A floor robot's bumper has a long opening round its front, and this piece closes it. Four infrared sensors look out through it. Three ride on the bumper and look straight ahead and 15 degrees to each side, with their lenses 3.9 mm under the bumper's outer wall. The fourth stands on the chassis and looks 58 degrees to the right, with its lenses 7.7 mm under that wall; the bumper can move 4 mm back and 2 mm sideways against it.

- Outer wall in plan, 16 mm above the floor, from the robot's middle: front and side arcs of radius 327 mm, joined by corner arcs of radius 131 mm about points 31.5 mm ahead and to each side. It leans inward 1 degree going up.
- Opening: 36.2 to 65.3 mm above the floor in front, 37.3 to 64.2 mm at its ends. The ends slant from 53 mm ahead of the middle at the bottom to 37.5 mm at the top, with corner radii of 9 and 6 mm.
- Ribs behind the opening stand 2.55 mm under the outer wall.
- It must pass infrared, hide what lies behind, and survive hits of 0.16 J.
- 60,000 a year.

Polycarbonate coloured with infrared-passing dyes looks black and is tough enough for daily knocks. An ordinary black grade won't do, as its carbon black stops infrared. I injection mould it as one strip that follows the bumper's arcs and lean.

It is 2 mm thick, with its outer face 0.5 mm under the bumper's wall, so furniture meets the bumper's edges first. Its back then lies 2.5 mm deep, 0.05 mm from the ribs, which take over when something presses on it. It also stays 1.4 mm clear of the lenses of the three sensors on the bumper. The fourth sensor's are 5.2 mm away, and still over 1 mm when the bumper is pushed fully back and sideways.

The outline follows the opening with 0.3 mm to spare all round, a gap that adhesive fills. Window and bumper are separate mouldings, and if one shrinks 0.2% more than the other, the 127 mm from the front to the ends differ by about 0.25 mm. A gap of 0.05 mm would be 0.2 mm short of that. As the ends slant, their top corners move forward more than their bottom ones; moved alike, they would leave only 0.2 mm along part of the slant.

The strip wraps far round the sides, yet the mould opens straight toward the front. The body is widest at its middle, and the window ends at least 37.5 mm ahead of that. There the side arc still leans asin(37.5 / 327) = 6.6 degrees from the opening direction, so nothing is undercut.

The part in CadQuery (millimetres):

```python
"""Front window."""

import math
import cadquery as cq

SKIN_DRAFT = 1
SIDE_R, CORNER_R, CORNER_AT = 327, 131, 31.5
SKIRT_Z = 16
CREST_Z = 75
WINDOW_Z = (37.3, 64.2)
WINDOW_END_Y = (-53, -37.5)
WINDOW_T = 2
WINDOW_SINK = 0.5


def tan(angle):
    return math.tan(math.radians(angle))


def lean(z):
    """Offset of the outer wall at height z."""
    return -(z - SKIRT_Z) * tan(SKIN_DRAFT)


def outline(off, z):
    """The body's plan at an offset."""
    reach = math.sqrt((SIDE_R - CORNER_R) ** 2 - CORNER_AT**2)
    centre = CORNER_AT - reach
    scale = (SIDE_R + off) / (SIDE_R - CORNER_R)
    p, q = centre + reach * scale, CORNER_AT * scale  # where sides meet corners
    side = centre + SIDE_R + off
    corner = CORNER_AT + (CORNER_R + off) / math.sqrt(2)
    return (
        cq.Workplane("XY", origin=(0, 0, z))
        .moveTo(p, -q)
        .threePointArc((side, 0), (p, q))
        .threePointArc((corner, corner), (q, p))
        .threePointArc((0, side), (-q, p))
        .threePointArc((-corner, corner), (-p, q))
        .threePointArc((-side, 0), (-p, -q))
        .threePointArc((-corner, -corner), (-q, -p))
        .threePointArc((0, -side), (q, -p))
        .threePointArc((corner, -corner), (p, -q))
        .close()
        .val()
    )


def window_opening(less=0):
    """The front window's opening, which widens toward the front by its draft."""
    (z0, z1), (y0, y1) = WINDOW_Z, WINDOW_END_Y
    flare = 130 * tan(0.55)
    # The ends slant by 30 degrees, so their corners move unequally to keep the gap even
    return (
        cq.Workplane("YZ", origin=(-180, 0, 0))
        .polyline([
            (-180, z0 - flare + less),
            (y0 - less * tan(30), z0 + less),
            (y1 - less * tan(60), z1 - less),
            (-180, z1 + flare - less),
        ])
        .close()
        .extrude(360)
        .edges("|X").edges(">>Y[-2]").fillet(9 - less)
        .edges("|X").edges(">Y").fillet(6 - less)
    )


def wall_at(depth):
    """All that lies deeper than this under the outer wall."""
    rows = (SKIRT_Z, -depth), (CREST_Z, lean(CREST_Z) - depth)
    return cq.Workplane(obj=cq.Solid.makeLoft([outline(off, z) for z, off in rows], True))


result = (
    wall_at(WINDOW_SINK)
    .cut(wall_at(WINDOW_SINK + WINDOW_T))
    .intersect(window_opening(0.3))  # window and bumper may shrink differently
)
```
